- A see-through orange trim piece on each forearm of a toy robot, shaped like a small jet nozzle that opens outward.
- It sits on a round seat of 8.5 mm radius. Datum: that seat, z outward.
- From the seat stands a split pin, 4.75 mm thick, with 0.4 mm barbs that begin at z = 5.6. Its tip ends at z = 7.9 and shouldn't be exposed to knocks.
- Pushed on by a child, without tools. It carries no load, and may turn on its pin.
- It is the widest point of the robot, so it lands first in a sideways fall. At most 14 mm may stand out from the seat.
- 300,000 a year.

Since this piece hits the floor first, it is polycarbonate, and a cup rather than a solid plug. It flares from the seat to 27.6 mm across at the mouth and is 11.5 mm deep, so the pin's tip stays 3.6 mm inside.

The hub has a 5 mm bore and ends at z = 5.5. The barbs spring out 0.1 mm beyond it and keep the cone on its seat. The base is slightly wider than the seat and hides its edge.

Eight fins, 1.2 mm thick, run from the hub to the wall. They give the nozzle its look and stiffen the rim, which is only 1.3 mm thick. The cup widens all the way to its mouth, so the mould opens straight along the axis and parts near the rim, with no slides. A polished cavity keeps it clear. Being round, it serves both arms.

The model, in build123d:

```python
"""Cone. Along z from its seat on the forearm's lug."""

import math
from build123d import *

DRAFT = 0.7  # degrees, on the fins; the profile sets the slope of the other walls
CONE_R = 13.8
CONE_L = 11.5
CONE_NECK_R = 8.5
CONE_PIN = (5, 5.6, 2)  # diameter, grip and slot


def outline(corners, grow=0.0):
    """A closed wire through corners (u, v) or (u, v, radius), grown outward."""
    points = [Vector(c[0], c[1]) for c in corners]
    turn = math.copysign(1, sum(p.cross(q).Z for p, q in zip(points, points[1:] + points[:1])))
    ways = [(q - p).normalized() for p, q in zip(points, points[1:] + points[:1])]
    tips, cuts, bends = [], [], []
    for k, corner in enumerate(corners):
        a, b = ways[k - 1], ways[k]
        bend = math.atan2(a.cross(b).Z, a.dot(b))
        tips.append(points[k] + Vector(a.Y + b.Y, -a.X - b.X) * (turn * grow / (1 + a.dot(b))))
        radius = max(corner[2] + grow * math.copysign(1, bend * turn), 0.2) if len(corner) > 2 else 0
        cuts.append(radius * math.tan(abs(bend) / 2))
        bends.append(abs(bend))
    count = len(corners)
    room = [min(1, 0.96 * (tips[(k + 1) % count] - tips[k]).length / (cuts[k] + cuts[(k + 1) % count] + 1e-9)) for k in range(count)]
    cuts = [cut * min(room[k - 1], room[k]) for k, cut in enumerate(cuts)]
    edges = []
    for k in range(count):
        start, end = tips[k] - ways[k - 1] * cuts[k], tips[k] + ways[k] * cuts[k]
        if cuts[k]:
            edges.append(Edge.make_three_point_arc(start, tips[k] + (ways[k] - ways[k - 1]).normalized() * (cuts[k] * math.tan(bends[k] / 4)), end))
        edges.append(Edge.make_line(end, tips[(k + 1) % count] - ways[k] * cuts[(k + 1) % count]))
    return Wire(edges)


def oblong(u0, u1, v0, v1, *radius):
    return [(u0, v0, *radius), (u1, v0, *radius), (u1, v1, *radius), (u0, v1, *radius)]


def stack(corners, levels, plane=Plane.XY):
    """A solid through one outline at levels (height, grow)."""
    return Solid.make_loft([plane.offset(h) * outline(corners, grow) for h, grow in levels], ruled=True)


def pad(corners, start, end, plane=Plane.XY, grow=0.0, draft=DRAFT, edge=0.0):
    """An outline drawn from start to end, narrowing by the draft (widening, if that is negative), with a round edge at the end."""
    solid = stack(corners, [(start, grow), (end, grow - abs(end - start) * math.tan(math.radians(draft)))], plane)
    if edge:
        solid = solid.fillet(edge, solid.faces().sort_by(Axis(plane.origin, plane.z_dir * (end - start)))[-1].edges())
    return solid


def turned(profile, plane=Plane.XY, at=(0, 0), start=0, angle=360):
    """A profile of (radius, height) turned about the plane's normal."""
    return plane.location * Pos(*at) * Rot(0, 0, start) * Solid.revolve(Plane.XZ * Face(outline(profile)), angle, Axis.Z)


bore, hub = CONE_PIN[0] / 2, CONE_PIN[1] - 0.1
with BuildPart() as cone:
    with BuildSketch(Plane.XZ):
        add(Face(outline([(bore + 0.4, 0), (CONE_NECK_R + 0.6, 0), (CONE_R - 0.4, 3.4, 2), (CONE_R, CONE_L), (CONE_R - 1.3, CONE_L), (CONE_R - 1.8, 4.2, 1), (CONE_NECK_R, 1.6), (bore + 1.6, 1.6), (bore + 1.4, hub), (bore, hub), (bore, hub - 2.5), (bore + 0.08, 0.3)])))
    revolve(axis=Axis.Z)
    for k in range(8):
        fin = pad(oblong(bore + 0.8, CONE_R - 0.9, -0.6, 0.6), 0.8, CONE_L) & turned([(bore + 0.5, 0.5), (CONE_NECK_R, 0.8), (CONE_R - 1, 3.8), (CONE_R - 0.7, CONE_L - 0.3), (CONE_R - 1.6, CONE_L - 0.3), (bore + 1.6, 3.6), (bore + 0.5, 3.6)], start=180)
        add(Rot(0, 0, 45 * k) * fin)

result = cone.part
```
